A robot's cast base is open below, and a loop of cables weighing up to 10 kg slides on whatever closes it. Please design that closure.

Datum is the vertical axis, x forward. The opening is a circle of 318 mm radius that widens to x = 440 in front, in corners of 80 mm radius about (360, ±110) and of 60 mm about (170, ±235), and to y = ±320 in corners of 55 mm radius about (-200, ±265), with straight sides between them. The flat rim round it has M6 threads at (-334, ±50), (-274, ±250), (-90, ±338), (110, ±334), (320, ±235) and (456, ±90). Beside it the base's four feet stand down, 60 mm wide, with round ends centred on (-245, ±378) and (-175, ±378), and on (190, ±375) and (250, ±338).

The pedestal's top lies 4 mm below the rim, and 6 mm below it in 24 mm spot faces under ten screws; it ends at x = 440, short of the two in front. It has a 440 mm opening on the axis. Through this a fitter removes a service cover of 412 mm, with six 7 mm holes on a 388 mm circle. The cover carries a disc, 358 mm across and 2 mm thick, that must fill your opening flush.

Oil or water must not collect. Quantity: 600 a year.

Only 4 mm is free below the rim, so this is a flat sheet: DC01, 2 mm thick, laser cut and powder coated. Two millimetres also matches the cover's disc, and the cables slide over the joint without a step. A button head of 3.3 mm then ends 0.7 mm above its spot face.

The outline follows the opening and laps onto the rim, with rounded corners past the twelve screws. Their holes are 6.6 mm.

The service opening is 360 mm, which leaves 1 mm round the disc. Six 6 mm holes on the 388 mm circle take pressed-in studs, so the cover is held by nuts from below and no loose screw can fall among the cables. Three 8 mm drains lie on a 426 mm circle, between the cover's edge and that of the pedestal's opening, with 3 mm to spare on either side, so they drip freely through that opening. On a 580 mm circle they would open 2 mm above the pedestal's flat top, 70 mm outside its opening, and oil and water would collect. The loaded sheet sags toward the middle, which the cover closes and this plate can't drain, so the cover's designer is asked for an 8 mm hole on the axis, through cover and disc.

The model, in CadQuery:

```python
"""Bottom plate."""

import math
import cadquery as cq

SHEET_T = 2
SERVICE_HOLE = 360
SERVICE_CIRCLE = 388
DRAIN_CIRCLE = 426  # between the service cover's edge and that of the pedestal's opening
CLEAR = {3: 3.4, 4: 4.5, 5: 5.5, 6: 6.6, 8: 9, 10: 11, 12: 13.5, 16: 17.5, 20: 22, 24: 26}


def outline(discs):
    """The outline of a belt that runs anticlockwise round circles (x, y, r); a negative r makes a hollow."""
    spans = []
    for (x0, y0, r0), (x1, y1, r1) in zip(discs, discs[1:] + discs[:1]):
        turn = math.atan2(y1 - y0, x1 - x0) - math.acos((r0 - r1) / math.hypot(x1 - x0, y1 - y0))
        c, s = math.cos(turn), math.sin(turn)
        spans.append(((x0 + r0 * c, y0 + r0 * s), (x1 + r1 * c, y1 + r1 * s)))
    belt = cq.Workplane("XY").moveTo(*spans[0][0])
    for (_, b), (c, _) in zip(spans, spans[1:] + spans[:1]):
        belt = belt.lineTo(*b).tangentArcPoint(c, relative=False)
    return belt.close()


BOTTOM_HOLES = [(x, s * y) for s in (1, -1) for x, y in ((-334, 50), (-274, 250), (-90, 338), (110, 334), (320, 235), (456, 90))]

result = (
    outline([(-330, -60, 18), (-240, -300, 44), (120, -324, 20), (325, -230, 22), (440, -125, 28), (440, 125, 28),
             (325, 230, 22), (120, 324, 20), (-240, 300, 44), (-330, 60, 18)])
    .pushPoints(BOTTOM_HOLES).circle(CLEAR[6] / 2)
    .pushPoints([(0, 0)]).circle(SERVICE_HOLE / 2)
    .polarArray(SERVICE_CIRCLE / 2, 0, 360, 6).circle(6 / 2)
    .polarArray(DRAIN_CIRCLE / 2, 0, 360, 3).circle(8 / 2)  # drains
    .extrude(SHEET_T)
)
```
